- Insulation between the two windings of a ring transformer, 141 V to 565 V at 50 kHz.
- Datum: the ring's centre, at mid-height.
- Inner winding, already on its core: 53.5 outside, 26.5 bore, 23.5 high, corners of R2.75.
- Its two ends leave through the rim at mid-height, 7° either side of a mark, in sleeves 2.4 across.
- Outer winding: laid over the barrier, 2 thick. It leaves a window in the rim free, 28 wide and 20 high, centred on that mark.
- A spacer 21 across must still pass the finished bore, so the barrier can be 0.7 thick at most.
- Voltage between windings: 800 V peak in a run, 1,600 V before the plasma strikes. Each transformer has to stand 3 kV for a minute.
- 150 a year.

A moulded cup would need a tool and take room in the bore, whereas tape follows the wound ring as it is. I use 0.05 mm polyester tape on a toroid taping machine, in three half-lapped layers. Half-lapping at the rim doubles each one there, so six thicknesses make 0.3 mm. At 1,600 V that is 5.3 kV/mm, and the air beside the tape would begin to discharge at about 1,700 V peak, which leaves little margin; the 3 kV test remains to be passed.

The bore is half as far round as the rim, so each layer lies four deep there, and three make 0.6 mm. With the outer winding on, the bore ends at 21.3 and lets the spacer through. Five layers would give the rim 0.5 mm, but the bore 1 mm, 0.3 over the limit; it would end at 20.5, and the spacer wouldn't pass.

The covered ring is 54.1 outside, 25.3 in the bore and 24.4 high. On its flat faces the tape thins outward from 0.5 to 0.33; the model has 0.45 all over them. I ask the outer winding's designer to start it on these sizes, so that it ends 58.1 outside and 21.3 in the bore.

Tape closes the ring all round, since any slit would be a path through air. The only openings are two holes of 2.4 that fit the sleeves. The outer winding's nearest turns are then almost 9 mm from a sleeve. Varnishing together with the windings fixes the tape.

CAD program (build123d, mm):

```python
"""Winding barrier. Three half-lapped layers of 0.05 polyester tape, shut all round the secondary but for its two sleeves, which stand 9 from the primary.
It bears 800 V peak in a run and 1600 V before the plasma strikes; the air beside 0.3 of tape would begin to discharge at about 1700 V peak."""

from build123d import *

TRANSFORMER_CORE = (50, 30, 20)
SECONDARY_BUILD = 1.75
BARRIER_RIM, BARRIER_BORE = 0.3, 0.6  # each layer lies two deep on the rim, and four deep in the bore
BARRIER_T = (BARRIER_RIM + BARRIER_BORE) / 2  # on the faces
BARRIER_SHIFT = BARRIER_BORE - BARRIER_RIM  # so much smaller across, the same ring section is thin at the rim and thick in the bore
PRIMARY_BUILD = 2
TRANSFORMER_BUILD = SECONDARY_BUILD + BARRIER_T + PRIMARY_BUILD
LEAD_ANGLE = 110
SLEEVE_AT = 7
SLEEVE_D = 2.4  # silicone-glass sleeving, 4 kV, over the whole of both the secondary's ends
UP = (Align.CENTER, Align.CENTER, Align.MIN)
CUT = Mode.SUBTRACT


def right(x, y, z, turn=0):
    return Location((x, y, z), (0, 90, turn))


def ring_section(core, build):
    """The room that a ring core takes with so much wound on it."""
    outside, bore, high = core
    with BuildPart() as ring:
        with BuildSketch(Plane.XZ):
            with Locations(((outside + bore) / 4, 0)):
                RectangleRounded((outside - bore) / 2 + 2 * build, high + 2 * build, 1 + build)
        revolve(axis=Axis.Z)
    return ring.part


with BuildPart() as barrier:
    outside, bore, high = TRANSFORMER_CORE
    add(ring_section((outside - BARRIER_SHIFT, bore - BARRIER_SHIFT, high), SECONDARY_BUILD + BARRIER_T))
    add(ring_section(TRANSFORMER_CORE, SECONDARY_BUILD), mode=CUT)
    with Locations(*[Rot(Z=LEAD_ANGLE + s * SLEEVE_AT) * right(TRANSFORMER_CORE[0] / 2, 0, 0) for s in (-1, 1)]):
        Cylinder(SLEEVE_D / 2, TRANSFORMER_BUILD, align=UP, mode=CUT)

result = barrier.part
```
